Three gripper jaws have to move in step, tied to one turning part at the centre. That part is yours; we build 1,000 grippers a year. Heights are from the floor of its room, radii from its axis.

It turns on a fixed, hardened 8 mm m6 dowel pin that stands 11.2 mm high. An O-ring in the floor, between radius 4.8 and 7.5, presses up on its underside at 0.2 mm with 150 N and must run on an unbroken face. A bronze washer, 15 mm across, lies above at 10.5 mm.

Three links, 16 mm between centres with 8.4 mm eyes, lie from 6 to 10 mm high on pressed 5×10 dowels. Their far ends move from radius 15.5 to 23.5, at 120°. Up to 5.94 mm high, the jaws' tails have 4.5 mm radii about those far pins.

Worst case: one link carries 860 N, the other two 430 N each, and the pivot 1,290 N.

The dowels stand at radius 10. A throw below 7.5 mm could not reach the open jaws with a 16 mm link. At 10 mm the part turns 42° over the stroke and is still 33° from dead centre when open. The dowel holes then begin at radius 7.5, just outside the O-ring's track.

The plate is a triangle with 4.5 mm corners about the dowels, which leaves 2 mm of steel round each. Its flat sides pass the closed jaws' tails by 1 mm. At 5.7 mm thick, it ends 0.1 mm under the links.

An 11 mm hub carries the bore up to the washer, 10.3 mm in all, and clears the link eyes by 0.3 mm. Over that length the pivot load averages 1,290 / (8 × 10.3) = 16 MPa.

It is milled from 16MnCr5 flat bar and case-hardened. Underside, hub face, bore and dowel holes are then ground. The bore, 8.02 mm H6, has 0.005 to 0.023 mm of play on the m6 pivot.

The part in CadQuery (millimetres):

```python
"""Crank. One crank pin stands on +X. Z = 0 is the underside, 0.2 above the room's floor.

BODY_H, COVER_Z and CRANK_Z count from the gripper's mounting face, 32 below that floor.
"""

import cadquery as cq

BODY_H = 45
LEAD_IN = 0.3
PIN_D = 5
PRESS, PIN_PLAY = 0.01, 0.02  # a pin's seat is so much under size, and its bearing so much over
THROW = 10
PIN_BOSS_R = 4.5  # metal round a pressed pin, in jaw and crank
CRANK_Z, CRANK_T, HUB_D, HUB_FILLET = 32.2, 5.7, 11, 0.2
PIVOT_D = 8
WASHER_T = 1
COVER_T = 1.5
COVER_Z = BODY_H - COVER_T
CRANK_H = COVER_Z - WASHER_T - CRANK_Z

crank = (
    cq.Workplane("XY")
    .polygon(3, 4 * (THROW / 2 + PIN_BOSS_R))  # a triangle's corners lie twice as far out as its flats
    .extrude(CRANK_T)
    .edges("|Z")
    .fillet(PIN_BOSS_R)
    .union(cq.Workplane("XY").circle(HUB_D / 2).extrude(CRANK_H))
    .edges(cq.selectors.NearestToPointSelector((0, 0, CRANK_T)))
    .fillet(HUB_FILLET)
)
crank = (
    crank.faces("<Z")
    .workplane(origin=(0, 0, 0))
    .cskHole(PIVOT_D + PIN_PLAY, PIVOT_D + PIN_PLAY + 2 * LEAD_IN, 90)
)
crank = (
    crank.copyWorkplane(cq.Workplane("XY", origin=(0, 0, CRANK_T)))
    .polarArray(THROW, 0, 360, 3)
    .cskHole(PIN_D - PRESS, PIN_D - PRESS + 2 * LEAD_IN, 90)
)

result = crank
```
